Each free roller in a wheelchair's wheel needs a stiff tube inside its rubber tread. The tube turns on a fixed 6 mm pin through two flanged bronze bushes, one pressed into each end. Each bush is 10 mm outside, reaches 8 mm in, and has a flange 14 mm across and 2 mm thick. The roller runs between two steel fingers 58 mm apart and needs 0.1 mm of play at each. Rubber is cured round the outside, where it may be no thicker than 15.1 mm from the pin's axis at the middle. A bump can put 1,320 N on the roller. That makes 960 tubes a year.

Length follows from the fingers: 58 mm, less 0.2 mm of play and two 2 mm flanges, is 53.8 mm.

I choose 15 mm for the outside because bright 6061 bar comes in that size and needs no turning there. It backs the 14 mm flanges fully and still leaves 7.6 mm for rubber at the crown. The wall is 2.5 mm. With 1,320 N in the middle and the bushes' centres 46 mm apart, bending is 15 N m, or 57 MPa, well inside what 6061-T6 bears.

At 960 a year the piece should come off the lathe in one go: drill, ream to 10 mm, chamfer the near mouth, part off into a second spindle and chamfer the far mouth there. The bore runs straight through at one size, so both bushes share one axis. A 0.4 mm chamfer at each mouth starts the bushes square.

CAD program (OpenSCAD, mm):

```openscad
// Barrel core.

$fn = 96;

finger_at = 30.5;
roller_play = 0.1;
core_d = 15;
core_bore = 10;
roller_bush_flange = 2;
star_t = 3;
barrel_half = finger_at - star_t / 2 - roller_play;
lead_in = 0.4;  // chamfer at the mouth of each reamed or bored hole

barrel_core = [
    [core_d / 2, roller_bush_flange - barrel_half],
    [core_d / 2, barrel_half - roller_bush_flange]
];

// The half section (radius, z) of a piece that is turned about z.
module bored(profile, bore, lead = 0) {
    r = bore / 2;
    low = profile[0][1];
    high = profile[len(profile) - 1][1];
    polygon(concat(
        [[r + lead, low]],
        profile,
        [[r + lead, high]],
        lead > 0 ? [[r, high - lead], [r, low + lead]] : []
    ));
}

rotate_extrude()
    bored(barrel_core, core_bore, lead_in);
```
